Each end of a small servo rotor needs a piece that shuts in its magnets and gives metal to take away when the rotor is balanced. The shaft is 10.03 mm. The laminated pack is 27 mm long, and its magnets reach 27.8 mm in diameter. A thin tube, 28.07 mm inside, covers them and stands 1 mm past each end of the pack. Measured outward from the rear end of the pack, a fixed boss begins at 2 mm; it is bored to 22 mm, and a bearing starts inside it at 5.5 mm. At the front end, a 12 mm shoulder of the shaft begins 3.5 mm from the pack and must locate it through this piece. A 32 mm bearing, which is on the shaft before this piece, begins 10.5 mm from the pack there. The rotor turns at 3,000 rpm, and its magnets' flux must not leak away through this piece. We need 6,000 a year, two a rotor.

The flux must cross to the stator, and a ring of magnetic steel would short it from pole to pole inside the rotor. Brass is non-magnetic, heavy enough to balance with, and quick to turn from bar.

The ring has two steps. A lip 27.8 mm across and 1 mm thick fills the end of the cover tube and closes off the magnets; it stops 1 mm short of the fixed boss. A 20 mm hub carries on to 3.5 mm, where the front ring meets the shaft's shoulder. It runs inside the boss's 22 mm bore with 1 mm around it, and ends 2 mm before the bearing.

The hub is the metal for balancing. At the front the bearing stands 7 mm from the hub's end face, so no drill gets at that face; the holes go into the hub's rim, toward the axis. One of 1.5 mm, 3 mm deep and midway along the rim, takes out 0.045 g at 8.5 mm radius, or 0.38 g mm, and leaves 0.5 mm of brass beside it at the end face. The 10 mm bore is a press fit on the shaft, with chamfers of 0.3 mm. The face toward the pack is finished after parting off, so it bears flat. The same ring serves both ends.

CAD program (CadQuery, mm):

```python
"""Balance ring."""

import cadquery as cq

YOKE_BORE = 10
SLEEVE_D, SLEEVE_WALL = 28.575, 0.25      # stock tube of 1 1/8 inch
POTTING = 0.12
BALANCE_D, BALANCE_W, BALANCE_LIP, BALANCE_EDGE = 20, 3.5, 1, 0.3
MAGNET_D = SLEEVE_D - 2 * SLEEVE_WALL - 2 * POTTING


bore, lip, hub, c = YOKE_BORE / 2, MAGNET_D / 2, BALANCE_D / 2, BALANCE_EDGE

result = (
    cq.Workplane("XZ")
    .polyline([
        (bore + c, 0), (lip, 0), (lip, BALANCE_LIP - c), (lip - c, BALANCE_LIP),
        (hub, BALANCE_LIP), (hub, BALANCE_W - c), (hub - c, BALANCE_W),
        (bore + c, BALANCE_W), (bore, BALANCE_W - c), (bore, c),
    ])
    .close()
    .revolve(360, (0, 0, 0), (0, 1, 0))
)
```
